The front of a two-armed show robot's chest needs an armoured-looking cover. It hides the shoulder servos and must come off without touching the arms.

- Datum: middle of the shoulder axis, which runs side to side.
- Shoulder hubs, 29 across, turn on that axis and come out through both sides. The arms' brackets start at x = ±80.
- Inside, screw heads reach x = ±70.3, and the chest frame is 40 deep.
- A top plate, 141.4 wide and 7 thick, has its upper face 26 above the axis and its front edge 31 ahead. That edge has pilots for 2.9 mm screws at x = ±21 and ±65, 22.5 above the axis.
- A column with its lugs, 54 wide and 40 deep, enters from below.
- A rear cover meets this one on the axis plane.
- It should hide everything down to at least 65 below the axis.
- Load: knocks only.

There is little room at the sides: screw heads at 70.3 mm and moving brackets at 80. A 2 mm wall from 71 to 73 mm clears both. That makes the cover 146 mm wide, in sintered and painted PA12, which also gives the facets without tooling.

It ends 0.2 mm short of the axis plane, so each hub passes through a half-round notch of 31 mm diameter, 1 mm clear all round. The cover therefore pulls straight off forwards with the arms in place. The top is open because the top plate fills it, and four screws go into that plate's edge. The floor, 70 mm below the axis, is cut out 60 mm wide for the column.

For the armour look the front stands out by another 15 mm in sloping facets, with a middle panel raised 1.2 mm. It is hollow behind, which keeps the weight down.

The model, in build123d:

```python
"""Chest shell. The middle of the shoulder axis lies at (0, 0, 338); z points up and the front faces -y."""

import math
from build123d import *

SHOULDER_Z = 338
WALL = 2
CLEAR = 3.2
HUB_D = 29
COLUMN_HALF_D = 20
LUG_X = (21, 27)
CHEST_HALF_W, CHEST_HALF_D, CHEST_Z = 73, 33, (268, 364)
CHEST_HIP, CHEST_FOOT = 290, 45  # where the sides turn in; half the width at the bottom
BREAST_Y, BREAST = -48, [(-46, 289), (46, 289), (61, 291), (61, 347), (-61, 347), (-61, 291)]
TOP_T = 7
CHEST_SCREWS_X = (-65, -21, 21, 65)
BREAST_PANEL = (17, 1.2)
ADD, CUT = Mode.ADD, Mode.SUBTRACT
ON_FLOOR = (Align.CENTER, Align.CENTER, Align.MIN)
X, Y, Z = Vector(1, 0, 0), Vector(0, 1, 0), Vector(0, 0, 1)


def both(half):
    return -half, half


def about(middle, size):
    return middle - size / 2, middle + size / 2


def inset(outline, by):
    """An anticlockwise outline with every side moved inward."""
    moved = []
    for before, here, after in zip(outline[-1:] + outline[:-1], outline, outline[1:] + outline[:1]):
        a, b = (Z.cross(Vector(q) - Vector(p)).normalized() for p, q in ((before, here), (here, after)))
        corner = Vector(here) + (a + b) * (by / (1 + a.dot(b)))
        moved.append((corner.X, corner.Y))
    return moved


def block(x, y, z, mode=ADD):
    with Locations((sum(x) / 2, sum(y) / 2, sum(z) / 2)):
        Box(abs(x[1] - x[0]), abs(y[1] - y[0]), abs(z[1] - z[0]), mode=mode)


def rod(d, axis, span, at=(0, 0), mode=ADD, end_d=None):
    """A cylinder or cone along x, y or z; at gives its other two coordinates."""
    start = Vector(*at[: "xyz".index(axis)], span[0], *at["xyz".index(axis) :])
    with Locations(Plane(start, z_dir={"x": X, "y": Y, "z": Z}[axis] * (span[1] - span[0]))):
        if end_d is None:
            Cylinder(d / 2, abs(span[1] - span[0]), align=ON_FLOOR, mode=mode)
        else:
            Cone(d / 2, end_d / 2, abs(span[1] - span[0]), align=ON_FLOOR, mode=mode)


def holes(d, axis, span, *points):
    for at in points or [(0, 0)]:
        rod(d, axis, span, at, CUT)


def profile(axis, level, outline, r=0):
    plane = {"x": Plane.YZ.offset(level), "y": Plane.XZ.offset(-level), "z": Plane.XY.offset(level)}[axis]
    with BuildSketch(plane) as face:
        Polygon(*outline, align=None)
        if r:
            fillet(face.vertices(), r)
    return face.sketch


def prism(axis, span, outline, mode=ADD, r=0):
    extrude(profile(axis, span[0], outline, r), amount=span[1] - span[0], dir={"x": X, "y": Y, "z": Z}[axis], mode=mode)


def facets(axis, rows, mode=ADD, r=0, ruled=True):
    """A faceted body through outlines that stand across an axis."""
    loft([profile(axis, level, outline, r) for level, outline in rows], ruled=ruled, mode=mode)


def chest_outline(top):
    return [(-CHEST_FOOT, CHEST_Z[0]), (CHEST_FOOT, CHEST_Z[0]), (CHEST_HALF_W, CHEST_HIP), (CHEST_HALF_W, top), (-CHEST_HALF_W, top), (-CHEST_HALF_W, CHEST_HIP)]


breast = True

root = chest_outline(CHEST_Z[1] - TOP_T - 1)
with BuildPart() as cover:
    prism("y", (-CHEST_HALF_D, -0.2), chest_outline(CHEST_Z[1]))
    if breast:
        facets("y", [(-CHEST_HALF_D, root), (BREAST_Y, BREAST)])
        side = [(-CHEST_HALF_D, root[0][1]), (BREAST_Y, BREAST[0][1]), (BREAST_Y, BREAST[3][1]), (-CHEST_HALF_D, root[3][1])]
        prism("x", both(BREAST_PANEL[0]), [side[0], *[(y - BREAST_PANEL[1], z) for y, z in side], side[-1]])
        facets("y", [(WALL - CHEST_HALF_D, inset(root, 2.6)), (-CHEST_HALF_D, inset(root, 2.6)), (BREAST_Y + WALL, [(x * 0.98, z + math.copysign(0.5, 320 - z)) for x, z in BREAST])], CUT)
    prism("y", (WALL - CHEST_HALF_D, 0), inset(chest_outline(CHEST_Z[1] + 2 * WALL), WALL), CUT)
    block(both(LUG_X[1] + 3), (-COLUMN_HALF_D - 0.4, 0), (CHEST_Z[0], CHEST_Z[0] + WALL), CUT)
    holes(HUB_D + 2, "x", both(CHEST_HALF_W), (0, SHOULDER_Z))
    holes(CLEAR, "y", (-CHEST_HALF_D, 0), *[(x, CHEST_Z[1] - TOP_T / 2) for x in CHEST_SCREWS_X])
    if not breast:
        for z in range(300, 341, 8):  # vents
            block(both(30), (-CHEST_HALF_D, 0), about(z, 3), CUT)

result = cover.part
```
